We need the middle section of a steering servo's case, 20,000 a year. Heights count from the servo's base, x from mid-length toward the lead.

- It fills z = 3 to 27 between two covers and passes a 41 × 20.5 mm opening.
- A 17 mm motor, 20 long, hangs from z = 24.5 at x = -10 and sheds 2.4 W.
- A gearbox plate sits at z = 24.5, 38.18 × 17.68 mm over its press pads.
- An 11 mm square sensor hangs under that plate at x = 10, down to z = 17.5, and its clips reach y = ±6.5.
- Four 2 mm screws pass through at x = ±17.6, y = ±7.35.
- Two M1.6 screws at x = 3.2, y = ±7.75 thread in, ending at z = 22.2.
- A circuit board, 15.9 mm wide, seats with its upper face at z = 4.3, from x = -0.8 to 16.7; a 9.7 mm neck joins it to a 16.4 mm disc under the motor.
- A rubber neck, 6.2 × 4.4 mm, enters the lead end from z = 3 upward.
- A 0.8 mm cord seals each end against splash; the upper cover stops at 27.1.

The motor's heat decides the material: aluminium conducts it to the outside, which plastic wouldn't. Everything the case holds goes in along z, so one extruded section, 40.5 × 20 mm, serves the full 24 mm.

The motor's cradle is extruded at 16.7 mm and bored to 17.1, leaving 0.05 mm round the can and a 1.45 mm wall beside it. The screw channels are slit open to the hollow, so the die needs no separate 2.3 mm cores.

Milling does the ends. On top, a 38.1 × 17.6 mm rebate grips the plate's pads by 0.08 mm, with a step round it for the cord. Below are a 0.62 mm deep groove, the board's seats and a 6 mm notch that squeezes the rubber neck. Beside the motor the groove's inner land would be only 0.15 mm thick, so it is cut away there. The M1.6 threads are 3.2 mm deep, and the screws use 2.3 of that. Black anodising finishes it.

The model, in CadQuery:

```python
"""Middle case."""

import math
import cadquery as cq

CASE_L, CASE_W, CASE_R = 40.5, 20, 2
BOTTOM_SEAM, TOP_SEAM = 3, 27
SEAM_GAP = 0.1  # the top cover seats on the deck and clamps it; the seal closes the seam
MOTOR_X = -10
SCREW_X, SCREW_Y = 17.6, 7.35  # case screws
TOP_SCREW_X, TOP_SCREW_Y = 3.2, 7.75
CASE_SCREWS = [(sx * SCREW_X, sy * SCREW_Y) for sx in (-1, 1) for sy in (-1, 1)]
TOP_SCREWS = [(TOP_SCREW_X, sy * TOP_SCREW_Y) for sy in (-1, 1)]
SMALL_SCREW_D = 1.6
SMALL_TAP_DRILL = 1.25
SEAL_DEPTH = 0.62
SEAL_WIDTH = 1
SEAL_RIM = 0.3
CASE_WALL, CRADLE_R, CRADLE_GAP = 1.7, 10, 10.4
MOTOR_BORE, MOTOR_BORE_DRAWN = 17.1, 16.7  # bored, and as extruded
CHANNEL_D, CHANNEL_SLIT, CHANNEL_BOSS_D, TAPPED_BOSS_D = 2.3, 1.7, 4.6, 3.6
REBATE_L, REBATE_W, REBATE_R, REBATE_CHAMFER = 38.1, 17.6, 1.5, 0.15
TOP_THREAD_DEPTH, TOP_DRILL_DEPTH = 3.2, 4.4
LAND_GAP_L, LAND_GAP_Y = 4, 8.4  # where the motor's bore would leave the seal's groove a feather edge
NOTCH_W, NOTCH_TOP = 6, 7.2  # for the strain relief
BOARD_SEAT_R = 1.3  # corners of the cut that sets the four bosses back as the board's seats
DECK_Z = 24.5
BOARD_Z = 3.5
BOARD_T = 0.8
BOARD_ENDS = (-0.8, 16.7)


def sharp_corners(sketch):
    """The vertices of a sketch at which its outline has a kink."""
    edges = sketch.reset().edges().vals()

    def kinked(vertex):
        ways = [e.tangentAt(t) for e in edges for t in (0, 1) if (e.positionAt(t) - vertex.Center()).Length < 1e-5]
        return len(ways) == 2 and abs(ways[0].dot(ways[1])) < 0.99

    return sketch.reset().vertices().filter(kinked)


def rounded_block(length, width, radius, bottom, top, x=0):
    """A block with rounded upright edges, between two heights."""
    return (
        cq.Workplane("XY", origin=(x, 0, bottom))
        .box(length, width, top - bottom, centered=(True, True, False))
        .edges("|Z")
        .fillet(radius)
    )


def bore_of(wall):
    """The room inside a stepped bore whose wall runs through these (radius, height)."""
    points = [(0, wall[0][1]), *wall, (0, wall[-1][1])]
    return cq.Workplane("XZ").polyline(points).close().revolve(360, (0, 0, 0), (0, 1, 0))


def middle_case_hollow():
    """The hollow of the extruded section: motor cradle, bay for the electronics, screw channels and two bosses."""
    bay_l = CASE_L / 2 - CASE_WALL - MOTOR_X
    hollow = (
        cq.Sketch()
        .push([(MOTOR_X + bay_l / 2, 0)])
        .rect(bay_l, CASE_W - 2 * CASE_WALL)
        .push([(MOTOR_X, 0)])
        .circle(CRADLE_R, mode="s")
        .push(TOP_SCREWS)
        .circle(TAPPED_BOSS_D / 2, mode="s")
        .push(CASE_SCREWS[2:])
        .circle(CHANNEL_BOSS_D / 2, mode="s")
        .reset()
        .clean()
    )
    hollow = (
        sharp_corners(hollow)
        .fillet(0.8)
        .reset()
        .push([(MOTOR_X, 0)])
        .circle(MOTOR_BORE_DRAWN / 2)
        .push([(MOTOR_X + CRADLE_R / 2, 0)])
        .rect(CRADLE_R, CRADLE_GAP)
        .push(CASE_SCREWS)
        .circle(CHANNEL_D / 2)
    )
    for x, y in CASE_SCREWS:
        angle = math.atan2(-y, -math.copysign(y, x))
        middle = (x + 1.5 * math.cos(angle), y + 1.5 * math.sin(angle))
        hollow = hollow.push([middle]).rect(3, CHANNEL_SLIT, angle=math.degrees(angle))
    return sharp_corners(hollow.reset().clean()).fillet(0.4).reset()


def drill_point(d):
    """Length of a 118 degree drill's point."""
    return d / 2 / math.tan(math.radians(59))


def tapped_hole(d, thread, drill, depth, top):
    return bore_of([(d / 2, top), (d / 2, top - thread), (drill / 2, top - thread), (drill / 2, top - depth), (0.05, top - depth - drill_point(drill - 0.1))])


hollow = (
    cq.Workplane("XY", origin=(0, 0, BOTTOM_SEAM))
    .placeSketch(middle_case_hollow())
    .extrude(TOP_SEAM - BOTTOM_SEAM)
)
case = rounded_block(CASE_L, CASE_W, CASE_R, BOTTOM_SEAM, TOP_SEAM).cut(hollow)

# Rebate for the deck, and round it the step for the seal
seal_l, seal_w, seal_r = CASE_L - 2 * SEAL_RIM, CASE_W - 2 * SEAL_RIM, CASE_R - SEAL_RIM
step_z = TOP_SEAM + SEAM_GAP - SEAL_DEPTH
case = (
    case.cut(rounded_block(seal_l, seal_w, seal_r, step_z, TOP_SEAM))
    .cut(rounded_block(REBATE_L, REBATE_W, REBATE_R, DECK_Z, TOP_SEAM))
    .edges(
        cq.selectors.BoxSelector(
            (-REBATE_L / 2 - 0.05, -REBATE_W / 2 - 0.05, step_z - 0.05),
            (REBATE_L / 2 + 0.05, REBATE_W / 2 + 0.05, step_z + 0.05),
        )
    )
    .chamfer(REBATE_CHAMFER)
)
case = case.cut(
    cq.Workplane("XY", origin=(MOTOR_X, 0, BOTTOM_SEAM)).circle(MOTOR_BORE / 2).extrude(DECK_Z - BOTTOM_SEAM)
)

# M1.6 for the top screws
top_hole = tapped_hole(SMALL_SCREW_D, TOP_THREAD_DEPTH, SMALL_TAP_DRILL, TOP_DRILL_DEPTH, DECK_Z)
for x, y in TOP_SCREWS:
    case = case.cut(top_hole.translate((x, y, 0)))

# Groove for the lower seal
groove_top = BOTTOM_SEAM + SEAL_DEPTH
groove = rounded_block(seal_l, seal_w, seal_r, BOTTOM_SEAM, groove_top).cut(
    rounded_block(seal_l - 2 * SEAL_WIDTH, seal_w - 2 * SEAL_WIDTH, seal_r - SEAL_WIDTH, BOTTOM_SEAM, groove_top)
)
land_gaps = (
    cq.Workplane("XY", origin=(MOTOR_X, 0, BOTTOM_SEAM))
    .pushPoints([(0, -LAND_GAP_Y), (0, LAND_GAP_Y)])
    .slot2D(LAND_GAP_L + SEAL_WIDTH, SEAL_WIDTH)
    .extrude(SEAL_DEPTH)
)
case = case.cut(groove.union(land_gaps))

# The bosses in the bay end at the board, as its seats
seat_l = CASE_L / 2 - CASE_WALL - BOARD_ENDS[0]
case = case.cut(
    rounded_block(seat_l, CASE_W - 2 * CASE_WALL, BOARD_SEAT_R, BOTTOM_SEAM, BOARD_Z + BOARD_T, x=BOARD_ENDS[0] + seat_l / 2)
)

# Notch for the strain relief
case = case.cut(
    cq.Workplane("XY", origin=(CASE_L / 2, 0, BOTTOM_SEAM))
    .box(2 * CASE_WALL + 1, NOTCH_W, NOTCH_TOP - BOTTOM_SEAM, centered=(True, True, False))
)

result = case
```
